This layer covers a wound ring coil, 64 mm in the bore, 128 mm outside and 42 mm wide with 6 mm rounded edges, and holds its surface at earth potential inside a cast resin transformer tested at 42 kV. From the ring's axis, the live conductor's surface lies 19.6 mm out in the bore and 75 mm out beyond the rim, and at least 9 mm of solid resin must remain between. The core's sleeved 2 mm earth wire leaves the rim radially, with a 3.5 mm coil lead 3.5° to each side of it. A second 2 mm earth wire, 4 mm from the first along the ring's axis, is there to earth the layer itself. The layer encircles the core's flux, so it must not act as a shorted turn; 6,000 a year.

Metal foil closed round the ring would be a shorted turn, so the conducting surface is semiconducting tape, whose resistance of kilohms lets almost no current flow. The layer's own earth wire is bared at its end and taped in against this tape; without it the surface would float. Under it, polyester tape and crepe paper insulate the turns and build up an even surface. All of it is lapped on by a toroidal taping machine, which needs only the open bore.

The build is 1 mm. The covered ring is then 62 mm in the bore, 130 mm outside and 44 mm wide. That leaves 10 mm of resin beyond the rim and 11.4 mm in the bore, both above the 9 mm asked.

The edges follow the coil and end at a 7 mm radius, which keeps the field from crowding there. Three round openings let the core's earth wire and the two leads out through the rim. The layer's own earth wire starts at its surface and needs none.

The part in OpenSCAD (millimetres):

```openscad
// Metering screen.

$fn = 128;

CORE_ID = 76;
CORE_OD = 116;
METERING_W = 30;
CUSHION = 3;
WINDING = 3;
SCREEN = 1;
WOUND = CUSHION + WINDING;
TAPED = CUSHION + WINDING + SCREEN;
EDGE = 0.5;
LEAD_ANGLES = [-32, -25, 25, 32];
LEAD_D = 3.5;
EARTH_ANGLES = [(LEAD_ANGLES[0] + LEAD_ANGLES[1]) / 2,
                (LEAD_ANGLES[2] + LEAD_ANGLES[3]) / 2];
EARTH_D = 2;

// The room of a lead that leaves a coil toward -y.
module radial(d) {
    translate([0, -(CORE_OD / 2 - EDGE), 0])
        rotate([90, 0, 0])
            cylinder(d = d, h = 2 * TAPED, $fn = 96);
}

// The section of a core with layers of that build on it.
module covered(core_w, build) {
    offset(r = build, $fn = 48)
        translate([CORE_ID / 2, -core_w / 2])
            square([(CORE_OD - CORE_ID) / 2, core_w]);
}

// A layer from the build inside it to its own, with the room of the earth lead.
module layer(core_w, build, inside) {
    difference() {
        rotate_extrude()
            difference() {
                covered(core_w, build);
                covered(core_w, inside);
            }
        radial(EARTH_D);
        children();
    }
}

core_w = METERING_W;

layer(core_w, TAPED, WOUND)
    for (i = [0, 1])
        rotate([0, 0, LEAD_ANGLES[i] - EARTH_ANGLES[0]])
            radial(LEAD_D);
```
